Each solenoid coil has two contacts that bring in 24 V DC from a plug to EN 175301-803 form A. Heights are from the face on which the plug's gasket sits.

- The plug takes a contact 5.2 mm wide, reaching 10 mm up. The two contacts stand 18 mm apart, centre to centre, and must not bend when the plug is pushed on askew.
- A plastic carrier is moulded round the contact from -0.3 to -3 mm. Below that, down to -12 mm, a window 5.5 mm wide leaves the contact bare.
- In the window, copper wire of 0.56 mm is wrapped round the contact and soldered to it. Plastic is then injected over the joint.
- Current is 1.46 A, continuous, beside a hot coil.
- Contact resistance must stay low in damp air.
- 200,000 a year.

Brass C260 conducts well and bends without cracking. At 200,000 a year the terminal is notched, bent and cut off in a progressive die, then tinned so that it solders easily and does not tarnish.

- **Section:** strip 0.8 mm thick, with both edges bent up to a U 5.2 mm wide and 2.3 deep. Against a sideways push on its flat, the U is about ten times as stiff as plain strip of the same width.
- **Wings:** they run from 8.5 mm above the face to 3 mm below it. The carrier therefore grips the full U, and the wings end where the solder window begins.
- **Tail:** flat and 2.3 mm wide, down to -12 mm, so wire wraps round it easily. It carries 1.46 / (2.3 x 0.8) = 0.8 A/mm², which adds next to no heat.
- **Tip:** its corners are rounded by 0.8 mm to lead into the plug. A 1.8 mm hole lies 5.5 mm up, punched in the same die, but after bending because it comes within 0.25 mm of the bends.

CAD program (OpenSCAD, mm):

```openscad
// Power terminal. y runs up from the face on which the plug's gasket sits; the edges are bent toward +z, to a U.

$fn = 96;
eps = 0.01;

BLADE_T = 0.8;
BLADE_HOLE = 1.8;
BLADE_BEND = 0.65;
BLADE_R = 0.8;
POWER_W = 5.2;
POWER_H = 10;
POWER_HOLE_Z = 5.5;
WING_H = 2.3;
WING_TOP = 8.5;
WING_ROOT = -3;
TAIL_W = POWER_W - 2 * (BLADE_T + BLADE_BEND);
TAIL_END = -12;

module rounded_rectangle(w, h, r) {
    offset(r = r)
        square([w - 2 * r, h - 2 * r], center = true);
}

module section() {
    intersection() {
        translate([0, WING_H])
            difference() {
                rounded_rectangle(POWER_W, 2 * WING_H, BLADE_BEND + BLADE_T);
                rounded_rectangle(POWER_W - 2 * BLADE_T, 2 * (WING_H - BLADE_T), BLADE_BEND);
            }
        square([POWER_W, 2 * WING_H], center = true);
    }
}

module web() {
    hull() {
        translate([-TAIL_W / 2, TAIL_END])
            square([TAIL_W, POWER_H - BLADE_R - TAIL_END]);
        for (side = [-1, 1])
            translate([side * (TAIL_W / 2 - BLADE_R), POWER_H - BLADE_R])
                circle(r = BLADE_R);
    }
}

module blade() {
    difference() {
        union() {
            translate([0, WING_TOP, 0])
                rotate([90, 0, 0])
                    linear_extrude(height = WING_TOP - WING_ROOT)
                        section();
            linear_extrude(height = BLADE_T)
                web();
        }
        translate([0, POWER_HOLE_Z, -eps])
            cylinder(d = BLADE_HOLE, h = BLADE_T + 2 * eps);
    }
}

blade();
```
